Six of these turn in under a plastic crate's rim and carry it while a robot swings it. Sizes run from the axis of the 12 mm shaft that turns them.

- The shaft turns 33° from open to shut. A level 4 mm cross hole runs through it at the middle of each hook when open.
- Toward the crate, the jaw plate's back lies 16 mm away and the pad's face, where the rim rests, 27 mm.
- The hook passes a window 20 mm wide, from 2 mm above the axis to 50 mm below.
- Shut: it must bear flat under the rim, 28 mm below the axis, and reach about 10 mm past the pad's face. The crate's wall stands 12 mm past it.
- Open: nothing past the pad's face.
- Load: 370 N on all six. If one jams, it gets the cylinder's full 14.6 N m (480 N at 30.4 mm, near the shut end).
- It must resist wear and damp. 1,800 a year.

The shelf must be level only when shut, so on the part itself it slopes at 34°, and the 33° turn brings it flat. Shut, it lies 28 mm below the axis and its tip reaches 37 mm toward the crate: 10 past the pad and 2 short of the wall. Open, the tip draws back to 16 mm, level with the back of the jaw plate.

The hook is 16 mm wide, which leaves 2 mm on each side in the window. Its neck is about 14 mm deep at its thinnest. Even the jammed 14.6 N m causes only 14,600 / (16 x 14² / 6) = 28 MPa, so wear and the hub decide the size, not strength.

C45, milled from a block in two set-ups, gives a hard-wearing shelf and an accurate 12 mm bore. A 4 mm hole across the hub takes a spring pin through hook and shaft. Tumbling removes the burrs, and zinc plating resists damp.

The part in CadQuery (millimetres):

```python
"""Hook."""

import cadquery as cq

HOOK_W = 16
HOOK_SHAFT_D = 12
HOOK = [(-12, 13, 5), (14, 13, 5), (14, -14, 10), (8, -45, 6), (-12, -50, 2), (-16, -44, 1), (-4, -36, 6), (-4, -18, 8), (-12, -10, 5)]  # about its shaft; its shelf lies level when shut
CROSS_PIN = (2.4, 4, 24)

hook = cq.Workplane("XY").polyline([(x, y) for x, y, r in HOOK]).close().extrude(HOOK_W / 2, both=True)
for x, y, r in HOOK:
    hook = hook.edges("|Z").edges(cq.selectors.NearestToPointSelector((x, y, 0))).fillet(r)

shaft_hole = cq.Workplane("XY").circle(HOOK_SHAFT_D / 2).extrude(HOOK_W, both=True)
cross_hole = cq.Workplane("YZ").circle(CROSS_PIN[1] / 2).extrude(CROSS_PIN[2], both=True)

result = hook.cut(shaft_hole).cut(cross_hole)
```
